This piece closes the gear room of a steering servo, carries its output shaft and bolts it to a model car. Heights run from the mounting face, which is also the seam; x = 0 is mid-case.

The case below measures 27.97 × 12.97 mm at the seam and has a 0.5 mm high locating lip inside its walls. The output journal is 5.9 mm nylon at x = −6.8, loaded sideways by 45 N, and may swell 1.5%. Its 10.8 mm wheel tops out at 8.4; a lug on it, 30° wide and from radius 3.85 out to 5.3, reaches 9.1, points to −x at centre and must be stopped 95° either side of it. A 1.2 mm pin at x = 0.2 ends at 9.7, with a 5.1 mm pinion up to 8.4. Wheels up to 11.1 mm turn on both axes below 4.1. The motor stands under the seam at x = 6.5, with its pinion up to 0.8.

Screws of 1.4 mm come up at x ±12.5, y ±5.0 to height 3.7. The car needs 4.2 mm holes at 34.8, open outward by 2.1. An arm sweeps at 12. Make 200,000 yearly.

The journal can run directly in the roof: 45 N over 5.9 × 1.6 mm, the length past its chamfer, is 4.8 MPa, so no bush is needed. The bore is 6.05 mm, because 1.5% swelling takes 0.09 of the 0.15 mm play. A ring on the roof adds 0.2 mm to its length.

Glass-filled PBT is moulded with the parting at the seam, so the whole gear room draws downward. The stop track is sunk in the ceiling round the bearing collar. It spans 220°, which with a 30° lug gives 95° each way.

Wheels of 11.1 mm are wider than the space between plain 1 mm walls, so these are hollowed to radius 5.8 and keep about 0.7 mm. A round tower covers the tall pinion and seats the pin; elsewhere toward the motor the roof drops to 7.3 or lower. The tabs are 1.7 mm thick and flush with the seam. Screws cut their threads in 1.15 mm pilots in the corners.

CAD program (build123d, mm):

```python
"""Top case."""

from collections import namedtuple
from functools import cache
from math import radians, tan
from build123d import *

LENGTH, WIDTH, CORNER_R = 28.2, 13.2, 0.8  # at the foot of the case below, MIDDLE_H under the seam
MIDDLE_H = 12.9
DRAFT = 0.5
WALL = 1.0
SLOPE = tan(radians(DRAFT))
DECK_INSET = MIDDLE_H * SLOPE  # the draft runs on from the middle case into the top case
END_PLAY = 0.2  # over the pin's end, and outside the stop lug
HAIR = 0.05  # by which the pilots' countersinks overrun screw and pilot
LEAD_IN = 0.3
DECK_Z = -0.8
ROOF_Z, ROOF_CHAMFER, LOW_ROOF_Z = 10.1, 0.8, 7.3
STEP_X, STEP_R = 0.0, 0.5
SHOULDER_X, SHOULDER_END_Z, EDGE_R = 4.6, 5.3, 0.25
PANEL_X0, PANEL_X1, PANEL_W, PANEL_END_BEVEL, PANEL_SIDE_BEVEL = 4.3, 11.9, 11.4, 1.3, 0.5
PANEL_RIM, PANEL_DEPTH = 0.35, 0.35
DIMPLE_D, DIMPLE_DEPTH, DIMPLE_PIP_D = 2.4, 0.15, 0.8
TOWER_R, TOWER_BLEND, PIP_D, PIP_H, PIP_DIMPLE_D = 3.75, 0.3, 2.5, 0.4, 1.2
RING_D, RING_H = 8.4, 0.2
TAB_SPAN, TAB_T, TAB_EDGE_R = 40.0, 1.7, 0.15
MOUNT_PITCH, MOUNT_D, MOUNT_SLOT = 34.8, 4.2, 2.1
SCALLOP_R = 5.8  # the side walls make room for the wheels
SCREW_INSET = 1.6
SCREW_D = 1.4
PILOT_D = 1.15
PILOT_DEPTH = 4.4
PILOT_DEEP = 8.3
SCREWS = [(sx * (LENGTH / 2 - SCREW_INSET), sy * (WIDTH / 2 - SCREW_INSET)) for sx in (-1, 1) for sy in (-1, 1)]
Mesh = namedtuple("Mesh", "module pinion wheel pressure_angle pinion_shift wheel_shift addendum dedendum face")
MESHES = [
    Mesh(0.3, 7, 35, 20, 0.4, -0.4, 0.9, 1.25, 0.8),
    Mesh(0.3, 11, 36, 20, 0.25, -0.55, 0.95, 1.25, 1.1),
    Mesh(0.4, 9, 26, 25, 0.2, -0.2, 0.95, 1.15, 1.9),
    Mesh(0.5, 8, 20, 25, 0.1, -0.2, 1.0, 1.15, 3.8),
]
AXLE_CENTRES = 7.0
OUTPUT_X = -6.8
PIN_X = OUTPUT_X + AXLE_CENTRES
PAD_H = 0.3
WHEEL_GAP, GEAR_FLOAT = 0.4, 0.15  # between wheels that pass over each other; end float on each axle
HUB_H = 0.1
GEAR_Z = [DECK_Z + PAD_H + sum(mesh.face + WHEEL_GAP for mesh in MESHES[:k]) for k in range(4)]  # underside of each gear
CEILING_Z = GEAR_Z[3] + MESHES[3].face + HUB_H + GEAR_FLOAT
JOURNAL_PLAY = 0.15
SEAT_PLAY = 0.02
BORE_CHAMFER = 0.15
PIN_D = 1.2
PIN_L = 11.5
PIN_Z = -1.8
SHAFT_D = 5.9
COLLAR_D, LUG_R, LUG_ANGLE, HARD_STOP, TRACK_Z = 7.4, 5.3, 30, 95, 9.3  # bearing collar and stop lug
UP = (Align.CENTER, Align.CENTER, Align.MIN)
DOWN = (Align.CENTER, Align.CENTER, Align.MAX)


def level(z):
    return Plane.XY.offset(z)


def outline(inset=0.0, z=0.0):
    """The outside of the case in plan, inset from its size at the foot of the case below."""
    with BuildSketch(level(z)) as plan:
        RectangleRounded(LENGTH - 2 * inset, WIDTH - 2 * inset, max(CORNER_R - inset, 0.3))
    return plan.sketch


def inside(inset, post_inset, z):
    """The inside of the case in plan: four screw posts fill its corners"""
    post = 4 * SCREW_INSET + 2 * post_inset
    with BuildSketch(level(z)) as plan:
        Rectangle(LENGTH - 2 * (WALL + inset), WIDTH - 2 * (WALL + inset))
        with GridLocations(LENGTH, WIDTH, 2, 2):
            RectangleRounded(post, post, SCREW_INSET + post_inset, mode=Mode.SUBTRACT)
    return plan.sketch


def room(z, depth, inset=0.0):
    """The two ends of the drafted hollow of a case piece that is open at z"""
    lean = abs(depth) * SLOPE
    return [inside(inset, 0, z), inside(inset + lean, lean, z + depth)]


def sector(radius, half_angle, z, x=0.0):
    """A slice of a circle about (x, 0) that opens toward -x."""
    with BuildSketch(Plane((x, 0, z))) as plan:
        with BuildLine():
            arc = CenterArc((0, 0), radius, 180 - half_angle, 2 * half_angle)
            Polyline(arc @ 1, (0, 0), arc @ 0)
        make_face()
    return plan.sketch


def gear_room():
    """The hollow of the top case"""
    high, stops, low = TRACK_Z, CEILING_Z, LOW_ROOF_Z - PANEL_DEPTH - WALL
    with BuildPart() as walls:
        loft(room(0, ROOF_Z, DECK_INSET), ruled=True)
        with Locations((OUTPUT_X, 0), (PIN_X, 0)):
            Cone(SCALLOP_R, SCALLOP_R - ROOF_Z * SLOPE, ROOF_Z, align=UP)
    with BuildPart() as hollow:
        # ceilings: high over the output, low over the motor, raised again under the panel
        with BuildSketch(Plane.XZ):
            Polygon((-LENGTH / 2, 0), (LENGTH / 2, 0), (LENGTH / 2, SHOULDER_END_Z - WALL), (SHOULDER_X + 1.5, low),
                    (STEP_X - WALL, low), (STEP_X - WALL - 0.05, stops), (-LENGTH / 2, stops), align=None)
        extrude(amount=WIDTH / 2, both=True)
        with BuildSketch():
            with Locations(((PANEL_X0 + PANEL_X1) / 2, 0)):
                RectangleRounded(PANEL_X1 - PANEL_X0 - 1.2 * WALL, PANEL_W - 1.6 * WALL, CORNER_R)
        extrude(amount=low, taper=DRAFT)
        with BuildSketch():
            with Locations((PIN_X, 0)):
                Circle(TOWER_R - 0.9 * WALL)
        extrude(amount=stops, taper=DRAFT)
        # track of the stop lug round the bearing collar; its two end faces are the hard stops
        with BuildSketch(level(stops)):
            add(sector(LUG_R + END_PLAY, HARD_STOP + LUG_ANGLE / 2, 0, OUTPUT_X))
            with Locations((OUTPUT_X, 0)):
                Circle(COLLAR_D / 2, mode=Mode.SUBTRACT)
        extrude(amount=high - stops)
        add(walls.part, mode=Mode.INTERSECT)
    return hollow.part


@cache
def make_top_case():
    eaves = ROOF_Z - ROOF_CHAMFER
    hollow = gear_room()
    with BuildPart() as case:
        extrude(outline(DECK_INSET), eaves, taper=DRAFT)
        # step down to the low roof, and its sloping shoulders
        with BuildSketch(Plane.XZ):
            Polygon((STEP_X, LOW_ROOF_Z), (SHOULDER_X, LOW_ROOF_Z), (LENGTH / 2, SHOULDER_END_Z), (LENGTH / 2, ROOF_Z),
                    (STEP_X - (ROOF_Z - LOW_ROOF_Z) * SLOPE, ROOF_Z), align=None)
        extrude(amount=WIDTH, both=True, mode=Mode.SUBTRACT)
        fillet([e for e in case.edges() if abs(e.center().X - STEP_X) < 0.1 and LOW_ROOF_Z + 0.5 < e.center().Z < eaves - 0.5], STEP_R)
        fillet([e for e in case.edges() if e.center().X > SHOULDER_X + 1 and e.center().Z > SHOULDER_END_Z - 0.1], EDGE_R)
        # chamfered high roof
        top = case.faces().sort_by(Axis.Z)[-1]
        size = top.bounding_box().size
        with BuildSketch(level(ROOF_Z), mode=Mode.PRIVATE) as roof:
            with Locations((top.bounding_box().center().X, 0)):
                RectangleRounded(size.X - 2 * ROOF_CHAMFER, size.Y - 2 * ROOF_CHAMFER, 0.3)
        loft([top, roof.sketch.face()], ruled=True)
        # round tower over the last pinion, with the pip that covers the pin's seat
        with BuildSketch(Plane.XZ):
            with Locations((PIN_X, 0)):
                Polygon((0, LOW_ROOF_Z), (TOWER_R, LOW_ROOF_Z), (TOWER_R - (eaves - LOW_ROOF_Z) * SLOPE, eaves),
                        (TOWER_R - ROOF_CHAMFER, ROOF_Z), (0, ROOF_Z), align=None)
        revolve(axis=Axis((PIN_X, 0, 0), (0, 0, 1)))
        fillet([e for e in case.edges() if abs(e.center().X - STEP_X) < ROOF_CHAMFER and TOWER_R - ROOF_CHAMFER < abs(e.center().Y) < TOWER_R
                and e.bounding_box().size.Z > ROOF_CHAMFER / 2], TOWER_BLEND)
        with Locations((PIN_X, 0, ROOF_Z)):
            Cylinder(PIP_D / 2, PIP_H, align=UP)
        fillet(case.faces().sort_by(Axis.Z)[-1].edges(), EDGE_R)
        with Locations((PIN_X, 0, ROOF_Z + PIP_H)):
            Cone(PIP_DIMPLE_D / 2 - 2 * DIMPLE_DEPTH, PIP_DIMPLE_D / 2, DIMPLE_DEPTH, align=DOWN, mode=Mode.SUBTRACT)
        with Locations((OUTPUT_X, 0, ROOF_Z)):
            Cone(RING_D / 2, RING_D / 2 - RING_H / 2, RING_H, align=UP)
        # bevelled panel with its rimmed recess and dimple
        panel_l, panel_x = PANEL_X1 - PANEL_X0, (PANEL_X0 + PANEL_X1) / 2
        with BuildSketch(level(SHOULDER_END_Z)):
            with Locations((panel_x + PANEL_END_BEVEL / 2, 0)):
                RectangleRounded(panel_l + PANEL_END_BEVEL, PANEL_W + 2 * PANEL_SIDE_BEVEL, EDGE_R)
        with BuildSketch(level(LOW_ROOF_Z)):
            with Locations((panel_x, 0)):
                RectangleRounded(panel_l, PANEL_W, EDGE_R)
        loft(ruled=True)
        with BuildSketch(level(LOW_ROOF_Z)):
            with Locations((panel_x, 0)):
                RectangleRounded(panel_l - 2 * PANEL_RIM, PANEL_W - 2 * PANEL_RIM, EDGE_R)
        extrude(amount=-PANEL_DEPTH, mode=Mode.SUBTRACT)
        with Locations((panel_x, 0, LOW_ROOF_Z - PANEL_DEPTH)):
            Cone(DIMPLE_D / 2 - 2 * DIMPLE_DEPTH, DIMPLE_D / 2, DIMPLE_DEPTH, align=DOWN, mode=Mode.SUBTRACT)
            Cylinder(DIMPLE_PIP_D / 2, DIMPLE_DEPTH, align=DOWN)
        # slotted mounting tabs
        with BuildPart() as tabs:
            with BuildSketch():
                RectangleRounded(TAB_SPAN, WIDTH - 2 * DECK_INSET, CORNER_R)
            extrude(amount=TAB_T, taper=DRAFT)
            with BuildSketch():
                with GridLocations(MOUNT_PITCH, 0, 2, 1):
                    Circle(MOUNT_D / 2)
                with GridLocations(TAB_SPAN, 0, 2, 1):
                    Rectangle(TAB_SPAN - MOUNT_PITCH, MOUNT_SLOT)
            extrude(amount=TAB_T, mode=Mode.SUBTRACT)
            fillet([e for e in tabs.edges() if abs(e.center().Z - TAB_T / 2) < 0.1 and abs(abs(e.center().Y) - MOUNT_SLOT / 2) < 0.1], EDGE_R)
            fillet(tabs.faces().sort_by(Axis.Z)[-1].edges(), TAB_EDGE_R)
        # gear room, output bearing, pin seat and screw pilots
        add(hollow, mode=Mode.SUBTRACT)
        for x, radius, top in ((OUTPUT_X, (SHAFT_D + JOURNAL_PLAY) / 2, ROOF_Z + RING_H), (PIN_X, (PIN_D + SEAT_PLAY) / 2, PIN_Z + PIN_L + END_PLAY)):
            with Locations((x, 0, CEILING_Z)):
                Cylinder(radius, top - CEILING_Z, align=UP, mode=Mode.SUBTRACT)
                Cone(radius + BORE_CHAMFER, radius, BORE_CHAMFER, align=UP, mode=Mode.SUBTRACT)
        for x, y in SCREWS:
            depth = PILOT_DEEP if x < 0 else PILOT_DEPTH
            with Locations((x, y, 0)):
                Cone(PILOT_D / 2, PILOT_D / 2 - depth * SLOPE, depth, align=UP, mode=Mode.SUBTRACT)
                Cone(SCREW_D / 2 + HAIR, PILOT_D / 2 - HAIR, LEAD_IN, align=UP, mode=Mode.SUBTRACT)
    return case.part


result = make_top_case()
```
